- Holds a variable transformer upright behind a control panel, with its shaft level with the knob.
- Datum: cabinet floor and the transformer's mounting face; x toward the panel, mm.
- Transformer: 1.6 kg, 84 across, reaching 64 behind the face. Its shaft, 6 across, points forward at height 61.5 and may be live at 110 V.
- It has three M4 threads on a 60 circle, one of them at the top.
- The floor has M4 threads at x 18, y ±32.
- A coupling carries the knob's shaft on the transformer's. It passes free through a 9 mm hole in the panel, and the transformer's shaft must be lined up with that hole before tightening.
- Knob torque up to 1 N m; knocks in transport.
- Clear height 167; the panel's back is at x 46.5.
- Dry indoor air. One per machine, 200 a year.

One bend does this job: an upright 100 mm high for the transformer, and a foot reaching 30 mm forward to the floor's threads. I laser cut it from 3 mm DC01 sheet, 84 mm wide like the transformer.

The transformer's weight, some 30 mm behind the face, gives about 0.5 N m. A tenfold knock from below makes 4.7 N m. In 2 mm sheet, with a section of 84 × 2²/6 = 56 mm³, that would be 84 MPa. The same knock along x acts 61.5 mm up and would give about 170 MPa at the bend, and some 195 MPa where the screw holes leave 74 mm of the foot. DC01 may yield from 140 MPa, so 2 mm sheet without gussets could bend. The 3 mm sheet brings the last two down to 77 and 87 MPa, and the bracket still has to pass a transport test. Its foot needs M4 × 8 screws at the floor, which I ask of the cabinet's designer: M4 × 6 would end 0.5 mm short of the far side of the floor's nuts. The knob's 1 N m adds only 16 N at the floor screws, 64 mm apart.

The shaft's hole is 12 mm, which keeps the bracket 3 mm from a centred shaft that may be live. Round it are three 5.5 mm holes for M4, and the foot has two of 5 mm. This play lets the shaft be lined up both in height and sideways before the screws are tightened. In the upright it can bring the shaft 0.75 mm nearer the bracket; the 2.25 mm then left are still enough at 110 V.

The model, in OpenSCAD:

```openscad
// Variac bracket.

$fn = 96;

FOOT_H = 12;
SHEET = 1.5;  // the cabinet floor's sheet; the bracket's own is STAND_T
FLOOR_Z = FOOT_H + SHEET;
SETTING_PLAY = 0.5;
KNOB_AT = [8, 75];
VARIAC_D = 84;
VARIAC_CIRCLE = 60;
SHAFT_D = 6;
STAND_T = 3;
STAND_H = 100;
STAND_FOOT = 30;
STAND_SCREW_AT = 18;
STAND_SCREW_PITCH = 64;
CLEAR_4 = 4.5;  // clearance hole for M4
eps = 0.01;

module bore(d, z0, z1) {
    translate([0, 0, z0 - eps])
        cylinder(d = d, h = z1 - z0 + 2 * eps);
}

// The section of a sheet bent once, with its outside corner at the origin.
module folded(height, foot, thick, radius) {
    c = radius + thick;  // centre of the bend
    polygon(concat(
        [[0, height]],
        [for (a = [180:3:270]) [c + c * cos(a), c + c * sin(a)]],
        [[foot, 0], [foot, thick]],
        [for (a = [270:-3:180]) [c + radius * cos(a), c + radius * sin(a)]],
        [[thick, height]]
    ));
}

module bracket() {
    difference() {
        rotate([90, 0, 0])
            linear_extrude(VARIAC_D, center = true)
                folded(STAND_H, STAND_FOOT, thick = STAND_T, radius = STAND_T);

        // shaft and variac screws
        translate([0, 0, KNOB_AT[1] - FLOOR_Z])
            rotate([90, 0, 90]) {
                bore(2 * SHAFT_D, 0, STAND_T);
                for (k = [0:2])
                    rotate(90 + 120 * k)
                        translate([VARIAC_CIRCLE / 2, 0])
                            bore(CLEAR_4 + 2 * SETTING_PLAY, 0, STAND_T);
            }

        // screws through the foot
        for (side = [-1, 1])
            translate([STAND_SCREW_AT, side * STAND_SCREW_PITCH / 2])
                bore(CLEAR_4 + SETTING_PLAY, 0, STAND_T);
    }
}

bracket();
```
